Behind a golf trolley's axle, a roller on an arm catches it as it tips backwards. The arm plugs into a square socket under the axle tube. A pair of parts, one on each side of the socket, must carry its moment into the tube.

- Axle tube: 67 mm outside, 3.25 mm wall here, aluminium 6061. Its axis is the datum.
- Socket: 25 mm square, aluminium 6061. Its flat top touches the tube's lowest line, and it runs from 15 mm ahead of the axis to 65 mm behind.
- Load: 490 N upward, 260 mm behind the axis.
- Keep clear of the arm's M5 cross bolt, 45 mm behind the axis, with an 8.5 mm head, and leave room for a spanner.
- Nothing may hang below the socket.
- 6,000 a year; outdoors.

A square socket touches a round tube along a single line, and a weld there has almost no depth to resist 490 × 0.26 = 127 N m. The gusset gives it depth. It is a flat plate beside the socket, cut to the tube's radius and welded round its belly from 35 degrees below level at the rear to 30 degrees past the bottom at the front.

That arc has a chord of 45 mm. In 4 mm plate the pair then sees 127 N m / 2 / 1,350 mm³ = 47 MPa. The plate is close to the tube's wall in thickness, so both heat alike in welding, and 6061 matches both neighbours.

It laps 18 mm down the socket's 25 mm side, which leaves a ledge for the lower weld and keeps it above the socket's underside. Its rear edge stops 31 mm behind the axis, 10 mm short of the bolt's head. A flat outline needs only laser cutting, and both sides use the same piece.

The model, in build123d:

```python
"""Anti-tip gusset."""

import math
from build123d import *

def sin(degrees):
    return math.sin(math.radians(degrees))


def cos(degrees):
    return math.cos(math.radians(degrees))


AXLE_TUBE_D = 67
TIP_SOCKET_Y = (-15, 65)
GUSSET_T, GUSSET_FEET, GUSSET_TOE, GUSSET_LAP = 4, (-35, -120), 4, 18  # feet: degrees round the axle tube; lap: down the socket's side


def tip_gusset_outline():
    """About the axle: rearward along x, up along y."""
    rear, front = [Vector(cos(angle), sin(angle)) * (AXLE_TUBE_D / 2 + GUSSET_TOE) for angle in GUSSET_FEET]
    foot = -AXLE_TUBE_D / 2 - GUSSET_LAP
    with BuildSketch() as outline:
        Polygon((0, 0), front, (TIP_SOCKET_Y[0] + GUSSET_TOE, foot), (rear.X, foot), rear, align=None)
        Circle(AXLE_TUBE_D / 2, mode=Mode.SUBTRACT)
    return outline.sketch


with BuildPart() as gusset:
    extrude(tip_gusset_outline(), GUSSET_T, dir=(0, 0, 1))

result = gusset.part
```
